A pinion with 20 teeth of module 1 drives this gear at 50 mm centres and a ratio of 4:1, in the greased gearbox of a warehouse robot's wheel, with up to 10 N m at the gear and 181 rpm. From the gearbox's joint plane inward, the pinion's teeth run from 1 to 16 mm, another gear's face is at 16, and the axle offers a 17 mm seat with a 5 mm key, 10 long and 2 mm proud, that ends at a collar at 14. At the plane itself lies a bearing's inner ring, 21.4 across, which this gear must hold in place over at least 19.2 without touching the outer ring; 300 a year.

The ratio gives 80 teeth. At 10 N m they carry 250 N, and a face 12 wide keeps the bending stress near 50 MPa. The gear is turned, broached and hobbed from 16MnCr5 and case-hardened, which gives hard flanks over a tough core. Its bore is ground afterwards.

The teeth lie from 2 to 14 inside the plane, which leaves 2 mm to the other gear. A boss 21 across fills the last 2 mm and presses on the bearing's inner ring only.

The key's straight flanks, 5 long and 2 high, take 10 N m / 8.5 mm = 1,180 N, or 118 MPa. The keyway is 2.3 deep and the boss's wall only 2, so the slot runs out through the boss. I accept that: the boss carries axial clamping and no torque.

The part in build123d (millimetres):

```python
"""Output gear. z = 0 is its face on the axle's collar, 14 mm inside the gearbox's joint plane, and z rises toward that plane."""

import math
from build123d import *

LEAD_IN = 0.5
MODULE_2 = 1
OUTPUT_TEETH = 80
BACKLASH = 0.06
OUTPUT_W, OUTPUT_Z, GEAR_SEAT = 12, -14, 17
COLLAR_D = 21  # of the axle and of the output gear's boss: a 6202 abuts on 19.2 or more
KEY = 5
KEY_RISE = 2.3
ON = (Align.CENTER, Align.CENTER, Align.MIN)
FLIP = Rot(180, 0, 0)


def polar(centre, radius, angle):
    return (centre[0] + radius * math.cos(math.radians(angle)), centre[1] + radius * math.sin(math.radians(angle)))


def teeth(module, count):
    """A spur gear's outline, 20 degree involute, with a tooth on +x."""
    pitch, angle = module * count / 2, math.radians(20)
    base, root, tip = pitch * math.cos(angle), pitch - 1.25 * module, pitch + module
    foot = max(base, root)

    def flank(r, side, k):
        roll = math.acos(min(base / r, 1))
        half = (math.pi * module / 2 - BACKLASH) / (2 * pitch) + math.tan(angle) - angle - math.tan(roll) + roll
        return polar((0, 0), r, 360 * k / count + side * math.degrees(half))

    with BuildSketch() as outline:
        with BuildLine():
            for k in range(count):
                for side in (-1, 1):
                    if foot > root:
                        Line(flank(root, side, k), flank(foot, side, k))
                    ThreePointArc(flank(foot, side, k), flank(pitch, side, k), flank(tip, side, k))
                RadiusArc(flank(tip, -1, k), flank(tip, 1, k), -tip)
                RadiusArc(flank(root, 1, k), flank(root, -1, k + 1), -root)
        make_face()
    return outline.sketch


with BuildPart() as gear:
    extrude(teeth(MODULE_2, OUTPUT_TEETH), OUTPUT_W, dir=(0, 0, 1))
    Cylinder(COLLAR_D / 2, -OUTPUT_Z, align=ON)
    with Locations(Pos(0, 0, -OUTPUT_Z), FLIP):
        CounterSinkHole(GEAR_SEAT / 2, GEAR_SEAT / 2 + LEAD_IN, counter_sink_angle=90)
    Box(GEAR_SEAT / 2 + KEY_RISE, KEY, -OUTPUT_Z, align=(Align.MIN, Align.CENTER, Align.MIN), mode=Mode.SUBTRACT)

result = gear.part
```
